Two pairs of arms, an upper and a lower one on each side, hang a mower's cutting deck from the chassis so that it rises and falls without tilting. One design should serve all four places.

- Datum: the chassis pivot, x toward the deck pivot.
- Pivots: 155 mm apart, on pressed-in bushes of 7 mm outside diameter and 2.4 mm length, with a 0.5 mm flange.
- At the chassis the arm moves in a slot 5 mm wide.
- An 8 mm steel rod joins the two upper arms. Its axis lies at x 58, 7.5 mm above the line of the pivots, and it must be fixed rigidly.
- Upper and lower pivots are 18 mm apart in height; the arms swing 15.3° either way and must not touch.
- Worst load, when the deck drops back after a hump: 88 N down at the deck pivot of each upper arm, caught by the rod.
- Wet clippings. 120,000 a year.

With 120,000 flat parts a year, a stamping is the obvious form: one stroke cuts outline, eyes and rod seat. S355 steel can be welded to the rod, and paint protects it afterwards.

The arm is 2.5 mm thick, which fits the slot with the bush's flange and leaves side play. At full swing the two arms' centre lines come within 18 × cos 15.3° = 17.4 mm, so a width of 15 mm leaves 2.4 mm between them. Round ends keep 4 mm of steel about each 7 mm eye.

The rod's axis lies just on the upper edge, so its seat is a half-round notch, open for welding. Here the arm is weakest, 11 mm deep. The load gives 88 × 97 = 8,540 Nmm, and 8,540 / (2.5 × 11² / 6) = 169 MPa, about half the yield strength. The lower arms have the same notch, unused, which saves a second tool.

The part in CadQuery (millimetres):

```python
"""Deck arm."""

import cadquery as cq

ARM_LENGTH, ARM_W = 155, 15
ROD_D, ROD_ON_ARM = 8, (58, ARM_W / 2)  # the lift rod lies in a notch in each upper arm's edge
ARM_T = 2.5
PIN_D = 6
ARM_HOLES, ARM_HOLE = [(0, 0), (ARM_LENGTH, 0)], PIN_D + 1

arm = (
    cq.Workplane("XY")
    .center(ARM_LENGTH / 2, 0)
    .slot2D(ARM_LENGTH + ARM_W, ARM_W)
    .extrude(ARM_T)
)
holes = cq.Workplane("XY").pushPoints(ARM_HOLES).circle(ARM_HOLE / 2).extrude(ARM_T)
notch = cq.Workplane("XY").moveTo(*ROD_ON_ARM).circle(ROD_D / 2).extrude(ARM_T)

result = arm.cut(holes).cut(notch)
```
